The upper arm of a desktop robot is a twin-shaft servo with this bracket on its end, leading on to the elbow. Datum: shoulder axis along x, z along the arm.
- The servo is 40 mm wide over its mounting faces and 20 mm deep, and ends at z = 30.
- Its M2 threads lie at (y, z) = (±7, 20) and (0, 27) on the -x face, and at (±7.4, 27) on the +x face.
- 20 mm horns turn round the axis just outside both faces.
- The arm swings between cheeks 51 mm apart, screw heads included.
- The elbow fork's flat web, 41 x 20 mm, seats at z = 34.5. It has an 8 mm hole in its centre and, at x = ±13, two slots 4 mm wide and 10 mm long in y. Four M2 screws on a 10 mm square come through it and reach 2.5 mm further.
- Leads are tied to this part.
- The shoulder stalls at 1.67 N m, and a knock can put 3.2 N m on it.
- Quantity: 3,000 a year.

The servo offers two opposite faces and the fork wants a flat one across the end, so a U of 1.5 mm 5052-H32 joins them, cut by laser and bent twice.

Inside it measures 40.4 mm. The servo slides in with 0.2 mm a side, and its screws spring the cheeks home. Outside it is 43.4 mm, or 46 mm over the M2 heads, against 51 mm of room. The cheeks stop 12.5 mm from the axis, which clears the horns by 2.5 mm.

Both cheeks carry all five holes, so the bracket fits either way round. Under the knock the four outer screws, about 8 mm from the group's centre, take 3.2 / (4 x 0.008) = 100 N each, only 33 MPa of pressure on the sheet.

The web is tapped M2, since a nut in the 3 mm between it and the servo would be out of reach once the servo is in. Two 4 x 10 mm slots take leads or a tie.

The part in OpenSCAD (millimetres):

```openscad
// Servo bracket. The web's outer face lies on z = 0; the cheeks rise along +z, toward the shoulder axis.

$fn = 96;
eps = 0.01;

UPPER_ARM = 57;
SHEET = 1.5;
BEND_R = 1.5;  // least inside radius of 5052-H32
BEND = BEND_R + SHEET;
SLOT_W = 4;  // cable slots
CENTRE_HOLE = 8;  // in the web, for the pilot of the assembly jig
CLEAR_M2 = 2.2;
WEB_PITCH = 10;  // four screws in a square join brackets web to web
SQUARE = [for (sx = [1, -1], sy = [1, -1]) [sx * WEB_PITCH / 2, sy * WEB_PITCH / 2]];
TWIN_W = 40;
FORK_AXIS = 22.5;
WEB_SLOT_X = 13;  // cable slots in the webs
WEB_SLOT_L = 10;
BRACKET_PLAY = 0.2;  // a side: the servo slides in freely, and its screws spring the cheeks home
BRACKET_W = TWIN_W + 2 * (SHEET + BRACKET_PLAY);
BRACKET_TOP = UPPER_ARM - FORK_AXIS;
BRACKET_END = 12.5;
BRACKET_DEPTH = 20.6;
BRACKET_R = 4;
CAP_SCREWS = [[7, 20], [-7, 20], [0, 27]];  // y and z from the shoulder axis
LID_SCREWS = [[7.4, 27], [-7.4, 27]];

height = BRACKET_TOP - BRACKET_END;

module rounded_rectangle(width, height, r) {
    offset(r = r)
        square([width - 2 * r, height - 2 * r], center = true);
}

// Section of a bent U: the web's outer face lies on the x axis, the legs rise along y.
module channel(width, height) {
    intersection() {
        difference() {
            translate([0, height / 2 + BEND])
                rounded_rectangle(width, height + 2 * BEND, BEND);
            translate([0, SHEET + (height + BEND) / 2])
                rounded_rectangle(width - 2 * SHEET, height + BEND, BEND_R);
        }
        translate([-width / 2 - eps, -eps])
            square([width + 2 * eps, height + eps]);
    }
}

// Outline of the cheeks, with their screw holes; y and z of the bracket
module cheek() {
    difference() {
        rounded_rectangle(BRACKET_DEPTH, 2 * height, BRACKET_R);
        for (p = concat(CAP_SCREWS, LID_SCREWS))
            translate([p[0], BRACKET_TOP - p[1]])
                circle(d = CLEAR_M2);
    }
}

// The pattern by which brackets are screwed web to web, while the jig's pilot stands in the centre hole
module web_holes(screw_hole) {
    circle(d = CENTRE_HOLE);
    for (p = SQUARE)
        translate(p)
            circle(d = screw_hole);
}

module web_slots() {
    for (x = [WEB_SLOT_X, -WEB_SLOT_X])
        hull()
            for (side = [1, -1])
                translate([x, side * (WEB_SLOT_L - SLOT_W) / 2])
                    circle(d = SLOT_W);
}

difference() {
    intersection() {
        rotate([90, 0, 0])
            linear_extrude(height = BRACKET_DEPTH + 2 * eps, center = true)
                channel(BRACKET_W, height + eps);
        rotate([90, 0, 90])
            linear_extrude(height = 2 * BRACKET_W, center = true)
                cheek();
    }
    translate([0, 0, -eps])
        linear_extrude(height = SHEET + 2 * eps) {
            web_holes(2);  // M2
            web_slots();
        }
}
```
